- Closes the battery opening in the back of a small indoor robot and keeps the batteries from sliding out. Users open it without tools.
- Datum: middle of the opening's lower edge, on the back panel's outer face.
- Opening: 210 mm wide, open at the top up to a deck whose underside is 117 mm above the datum.
- The panel has two M4 nuts, 117 mm left and right and 54.5 mm up. Its flat face is 255 mm wide and runs 61 mm below the datum.
- Three batteries, 7.2 kg together, end 4 mm inside the panel's outer face. A foam pad, 180 x 30 x 6 mm, is glued to the door level with the nuts and squeezed by 2 mm against them.
- Load: the batteries thrown back at 1 g, 71 N.
- Dry rooms; 10 a year.

The load is small, but the door mustn't bow so far that the pad lets go. I take a flat plate of 5052-H32, laser-cut, which needs no tooling for ten a year.

With the 71 N at the middle of the 234 mm between the screws, a plate 123 mm high and 3 mm thick bows by 71 × 234³/(48 × 70,000 × 277) = 1 mm. At 2 mm thick it would bow 3.4 times as far, more than the pad's 2 mm squeeze. The stress is 4.2 N·m/185 mm³ = 23 MPa.

The plate is 252 mm wide and overlaps the opening by 21 mm at each side and 7 mm below. Its top edge stops 1 mm under the deck. Two 4.5 mm holes take thumb screws, 9 mm from the ends. Corners have a 6 mm radius, as hands pass them at every battery change. Red powder coat finishes it.

The model, in OpenSCAD:

```openscad
// Battery door.
//
// The origin is the robot's middle on the floor, with y toward the back and z up.
// The brief's datum lies at (0, 225, 140).

$fn = 96;

eps = 0.01;

PLATE = 3;
CLEAR_4 = 4.5;
HULL_BACK = 225;
DOOR_SCREWS = [for (i = [-1, 1]) [i * 117, HULL_BACK + PLATE, 194.5]];

module holes(d, seats, depth = 8) {
    for (p = seats)
        translate(p)
            rotate([90, 0, 0])
                translate([0, 0, -eps])
                    cylinder(d = d, h = depth + eps);
}

module slab(w, d, r, h) {
    linear_extrude(h)
        offset(r)
            square([w - 2 * r, d - 2 * r], center = true);
}

module door() {
    difference() {
        translate([0, HULL_BACK + PLATE, DOOR_SCREWS[0].z])
            rotate([90, 0, 0])
                slab(252, 123, 6, PLATE);
        holes(CLEAR_4, DOOR_SCREWS);
    }
}

door();
```
